Design the pin that an idler gear turns on, between the body of a toy and its arm. It also helps to hold the arm on.

Start from the face of the body's boss. Behind that face is a hole of 2.04 mm, 7.5 mm deep. The arm's boss faces it 4.8 mm away, with a 2.04 mm hole that runs 6.4 mm to the arm's outer skin, where nothing may stick out. Both bosses are ABS, and ribs in the holes, which leave 1.9 mm between them, grip the pin. The 2.04 mm is at each hole's far end: draft widens it to 2.2 mm toward the mouth, and a lead-in to 2.5 mm at the boss's face. The gear between them has a bore of 3.2 mm and is 4.4 mm long.

The gear loads the pin with 17 N, 1.1 mm from the body's boss. A hand may squeeze the arm inward with 20 N, and the gear must still turn. The pin is pushed in by hand. 200,000 a year.

A squeeze must not reach the gear, so the pin itself has to keep the bosses apart. I give it a journal 3.0 mm thick and exactly 4.8 mm long, whose shoulders rest on both bosses. The 4.4 mm gear keeps 0.4 mm of play. At 20 N the shoulders press on the plastic with about 10 MPa, counting only the ring outside the holes' lead-ins.

Both ends are 2.0 mm thick and chamfered by 0.3 mm, to enter the holes by hand. One is 6.9 mm long and stops 0.6 mm short of its hole's floor, so a long pin does not hold the arm off. The other is 6.3 mm long and ends 0.1 mm inside the skin.

Bending is about 14 N mm, or 18 MPa in 2 mm steel. For 200,000 a year I cold head it from wire of the journal's size and reduce the ends. It is nickel plated.

The model, in FreeCAD:

```python
"""Arm pin. Z = 0 is its inner end, in the body. Z runs out toward the arm, and the face of the body's boss is at Z = 6.9.

The levels below are counted from the middle of the toy, where the pin's inner end lies at ARM_PIN_ROOT.
"""

import FreeCAD as App
import Part
from FreeCAD import Vector

LEAD_IN, END_FLOAT = 0.3, 0.2
PIN_D = 2.0
HUB_HEIGHT = 4.4
IDLER_JOURNAL = 3
TORSO_HALF = 21.2
ARM_PIN_ROOT = 14.5
ARM_PIN_LENGTH = 18
ARM_GEAR_LEVEL = TORSO_HALF + 2 * END_FLOAT
ARM_BOSS_TIP = ARM_GEAR_LEVEL + HUB_HEIGHT + END_FLOAT
IDLER_PIN_HEAD = ARM_GEAR_LEVEL - END_FLOAT


def turned(*profile):
    """A solid about Z from (radius, z) points that run from one end to the other."""
    points = [(0, profile[0][1]), *profile, (0, profile[-1][1]), (0, profile[0][1])]
    face = Part.Face(Part.makePolygon([Vector(r, 0, z) for r, z in points]))
    return face.revolve(Vector(0, 0, 0), Vector(0, 0, 1), 360)


def pin_profile(length, *middle):
    return [(PIN_D / 2 - LEAD_IN, 0), (PIN_D / 2, LEAD_IN), *middle, (PIN_D / 2, length - LEAD_IN), (PIN_D / 2 - LEAD_IN, length)]


JOURNAL_START, JOURNAL_END = IDLER_PIN_HEAD - ARM_PIN_ROOT, ARM_BOSS_TIP - ARM_PIN_ROOT
ARM_PIN = pin_profile(ARM_PIN_LENGTH, (PIN_D / 2, JOURNAL_START), (IDLER_JOURNAL / 2, JOURNAL_START), (IDLER_JOURNAL / 2, JOURNAL_END), (PIN_D / 2, JOURNAL_END))

result = turned(*ARM_PIN)
Part.show(result)
```
